This adapter joins a gripper and a sensor's carrying rail to the end of a robot arm, and 1,000 are needed a year. Behind it is a round face with a 63 mm spigot 3 mm high, four M6 screws at 45° on a 50 mm circle and a 6 mm pin 25 mm above the axis; in front, a gripper of 64 × 112 mm is held by four M6 screws at 22 mm to each side and 40 mm above and below the axis, and covers the middle, while the 10 mm thick rail stands on edge above it, with M5 threads at 72 and 116 mm above the axis. The last joint can twist it with 100 N m, the sensor weighs 0.65 kg, and coolant splashes it.

The gripper covers the four screws that hold the plate, so their heads must vanish. That sets the thickness of 15 mm: 3 mm of recess for the spigot, 5 mm of metal under the heads, and 7 mm of counterbore for heads 6 mm high. At full twist each screw has to hold 100 / 0.025 / 4 = 1 kN, and the pin fixes the angle.

The main field is 72 × 108 mm, with four M6 threads right through for the gripper. A post 26 mm wide runs up to 124 mm above the axis to back the rail. The rail's two screws come from behind, with their heads sunk 6 mm so that they do not stand out at the back. Corners of 9 mm ease the step from field to post.

Aluminium 6061-T6 keeps weight off the wrist and resists coolant. The blank is laser-cut; recess and holes are then milled from both sides.

CAD program (OpenSCAD, mm):

```openscad
// Tool plate. The origin is on the axis, at the floor of the recess; z runs forward to the gripper, and y points down.

$fn = 96;
eps = 0.1;

// Diameters by screw size
CLEARANCE = [[5, 5.5], [6, 6.6]];
COUNTERBORE = [[5, 10], [6, 11]];
PRESS = 0.02;

FLANGE_PITCH_CIRCLE = 50;
FLANGE_PIN = 6;
TOOL_RECESS = 3;
TOOL_RECESS_WIDE = 63;
TOOL_PLATE_SIZE = [72, 108];
TOOL_PLATE_THICK = 12;
TOOL_POST = 26;
TOOL_POST_TOP = 124;
TOOL_PLATE_ROUND = 9;
GRIPPER_BOLTS = [22, 40];
GRIPPER_BOLT_SIZE = 6;
RAIL_BOLTS = [72, 116];
LEAD_IN = 0.5;

// Clearance hole, with its counterbore: the head bears grip above the origin.
module clear(size, grip, sunk) {
    translate([0, 0, -eps])
        cylinder(d = lookup(size, CLEARANCE), h = grip + 2 * eps);
    translate([0, 0, grip])
        cylinder(d = lookup(size, COUNTERBORE), h = sunk + eps);
}

// A bore through the whole plate, recess rim included
module through(d) {
    translate([0, 0, -TOOL_RECESS - eps])
        cylinder(d = d, h = TOOL_PLATE_THICK + TOOL_RECESS + 2 * eps);
}

// The recess, with a lead-in
module recess() {
    r = TOOL_RECESS_WIDE / 2;
    rotate_extrude()
        polygon([
            [0, -TOOL_RECESS - eps],
            [r + LEAD_IN + eps, -TOOL_RECESS - eps],
            [r, -TOOL_RECESS + LEAD_IN],
            [r, 0],
            [0, 0]
        ]);
}

// All corners are rounded but the two at the end of the post.
module tool_plate_outline() {
    r = TOOL_PLATE_ROUND;
    offset(r = -r) offset(delta = r) {
        offset(r = r)
            square(TOOL_PLATE_SIZE - [2 * r, 2 * r], center = true);
        translate([-TOOL_POST / 2, -TOOL_POST_TOP])
            square([TOOL_POST, TOOL_POST_TOP]);
    }
}

difference() {
    translate([0, 0, -TOOL_RECESS])
        linear_extrude(TOOL_PLATE_THICK + TOOL_RECESS)
            tool_plate_outline();

    recess();

    // Screws to the flange
    for (a = [45 : 90 : 315])
        rotate([0, 0, a])
            translate([FLANGE_PITCH_CIRCLE / 2, 0, 0])
                clear(6, grip = 5, sunk = 7);

    // Screws to the rail, from behind
    for (up = RAIL_BOLTS)
        translate([0, -up, TOOL_PLATE_THICK])
            rotate([180, 0, 0])
                clear(5, grip = 9, sunk = TOOL_PLATE_THICK + TOOL_RECESS - 9);

    // Flange pin
    translate([0, -FLANGE_PITCH_CIRCLE / 2, 0])
        through(FLANGE_PIN + PRESS);

    // Threads for the gripper
    for (i = [-1, 1], j = [-1, 1])
        translate([i * GRIPPER_BOLTS[0], j * GRIPPER_BOLTS[1], 0])
            through(GRIPPER_BOLT_SIZE);
}
```
